A wire drum, 160 mm in diameter, throws off water-based coolant at 11.5 m/s in both directions of rotation. Design the baffle that stops this spray at the front and lets it run into the tray below. All heights and distances are from the drum's axis.

- Two upright stainless cheeks carry the baffle. Their inner faces lie 105 mm to each side of the drum's middle, and their front edges 92 mm forward.
- Clamp screws on the drum sweep a radius of 83 mm.
- Near the cheeks' front edges, the upper wire passes about 110 mm above the axis and the lower wire 80 mm below it. Both are live: keep 10 mm away.
- Drum, cheeks and baffle shift together by 160 mm along the axis, while the wires stand still.
- A lid closes the top at 125 mm. The tray's floor lies 100 mm below the axis and reaches 172 mm forward.
- Load: spray only. Constantly wet, two shifts.
- 300 a year.

The baffle has to close as much of the front as two live wires allow. It is a flat rectangle, 210 x 166 x 2 mm, laser cut from stainless 304 because it is always wet. It needs no bends, as only spray loads it.

- The width of 210 mm fills the space between the cheeks, to which its ends are welded. It is passivated after welding.
- The top edge lies 98 mm above the drum's axis and the bottom edge 68 mm below it. Each stays about 12 mm from its wire.
- Both edges are straight over the full width. The wires wander 160 mm along them as the drum shifts, so a narrow slot for each wire would not do.
- The sheet stands 88 to 90 mm in front of the axis. This leaves 5 mm to the sweeping clamp screws, and sets the sheet 2 mm behind the cheeks' front edges.
- Water runs down the sheet and drips from its lower edge into the tray, which reaches 82 mm further forward.

The model, in FreeCAD:

```python
"""Spray baffle."""

import FreeCAD as App
import Part
from FreeCAD import Vector

SHEET = 2  # thickness
DRUM_L = 200
DRIP_TRAY_L = DRUM_L + 10
SPRAY_BAFFLE_Y = -90
SPRAY_BAFFLE_Z = (-68, 98)

baffle = Part.makeBox(
    DRIP_TRAY_L,
    SHEET,
    SPRAY_BAFFLE_Z[1] - SPRAY_BAFFLE_Z[0],
    Vector(-DRIP_TRAY_L / 2, SPRAY_BAFFLE_Y, SPRAY_BAFFLE_Z[0]),
)

result = baffle
Part.show(result)
```
